The main fuse of our rack battery is bolted down on top of a thin bulkhead, which needs a stiffening bar. Datum: x from the case's middle, y back from the front face, z up from the underside, in mm.

The bulkhead's 1.2 thick flange offers a seat at z 172, y 58 to 72; from x -162 to -129 it is cut back to y 64 for the breaker. The side walls' inner faces are at x ±218.8, free up to z 202. The fuse holder's foot, 68.8x18, is centred at x -88, y 61.5; its M3 screws enter threads under the flange at x -99.5 and -76.5, y 63.5. Cable holders use threads on the same line at x -18, 95 and 148.

Each fuse bolt is tightened to 10 N m. The breaker fills x -159 to -132, back to y 62.5 and up to z 186.5. Cell modules are hoisted past just behind, so stay in front of y 72. Yearly need: 3,000.

Tightening a fuse bolt puts 10 N m into a flange only 1.2 mm thick. The bar takes that torque to the side walls: its ends are bent up to 20 mm above the seat and lie on the walls, 437.6 mm apart, so each wall sees 10 / 0.4376 = 23 N.

It is laser-cut and bent from 3 mm S235 steel and spot-welded in place. Most of it is 14 mm wide, like the flange. Under the fuse holder it widens to 74 x 20 mm, because on a 14 mm strip the holder's foot would overhang the front by 5.5 mm. All the widening goes forward; the rear edge stays straight at y 72, clear of the modules.

Beside the fuse a 33 mm notch makes room for the breaker, with 1.5 mm behind it and 3 mm at each side. A neck 8 mm wide remains there. Five 3.4 mm holes pass the M3 screws.

CAD program (OpenSCAD, mm):

```openscad
// Cross bar.

$fn = 96;

CLEAR_M3 = 3.4;
WIDTH = 440;
SHEET_T = 1.2;  // side walls and bulkhead
STRAP_T = 3;  // the bar's thickness
STRAP_CORNER = 2;
INNER_W = WIDTH - 2 * SHEET_T;
BULKHEAD_Y = 72;  // its rear face
BULKHEAD_H = 172;  // its top
CROSS_BAR_W = 14;  // narrower behind the breaker, wider under the fuse
CROSS_BAR_NECK = 8;
CROSS_BAR_NOTCH = 33;
CROSS_BAR_PAD = [74, 20];
CROSS_BAR_Y = BULKHEAD_Y - 8.5;  // its row of holes: nothing on it overhangs the cell bay
CROSS_BAR_END = 20;  // its ends are bent up and lie on the side walls
BULKHEAD_SADDLE_XS = [95, 148];  // two of the cable holders
BREAKER_X = -145.5;
HOLDER_SCREWS = 23;
FUSE_X = -88;  // beside the breaker
CABLE_POST_X = -18;
HOLDER_XS = [for (s = [-1, 1]) FUSE_X + s * HOLDER_SCREWS / 2];
eps = 0.01;


// Filled outline, flat at the top, with its two lower corners rounded.
module trough(width, bottom, top, r) {
    hull() {
        for (s = [-1, 1])
            translate([s * (width / 2 - r), bottom + r])
                circle(r);
        translate([-width / 2, top - 1])
            square([width, 1]);
    }
}


// Section of the bent strap.
module folded() {
    top = BULKHEAD_H + CROSS_BAR_END;
    difference() {
        trough(INNER_W, BULKHEAD_H, top, 2 * STRAP_T);
        trough(INNER_W - 2 * STRAP_T, BULKHEAD_H + STRAP_T, top + 1, STRAP_T);
    }
}


module flat(length, width, t, corner = 1) {
    linear_extrude(t)
        offset(r = corner)
            square([length - 2 * corner, width - 2 * corner], center = true);
}


module breaker_notch() {
    translate([BREAKER_X, BULKHEAD_Y - CROSS_BAR_NECK - CROSS_BAR_W / 2, BULKHEAD_H - eps])
        flat(CROSS_BAR_NOTCH, CROSS_BAR_W, STRAP_T + 2 * eps, STRAP_CORNER);
}


difference() {
    union() {
        translate([0, BULKHEAD_Y, 0])
            rotate([90, 0, 0])
                linear_extrude(CROSS_BAR_W)
                    folded();
        translate([FUSE_X, BULKHEAD_Y - CROSS_BAR_PAD[1] / 2, BULKHEAD_H])
            flat(CROSS_BAR_PAD[0], CROSS_BAR_PAD[1], STRAP_T, STRAP_CORNER);
    }
    breaker_notch();
    for (x = concat(BULKHEAD_SADDLE_XS, [CABLE_POST_X], HOLDER_XS))
        translate([x, CROSS_BAR_Y, BULKHEAD_H - 1])
            cylinder(h = STRAP_T + 2, d = CLEAR_M3);
}
```
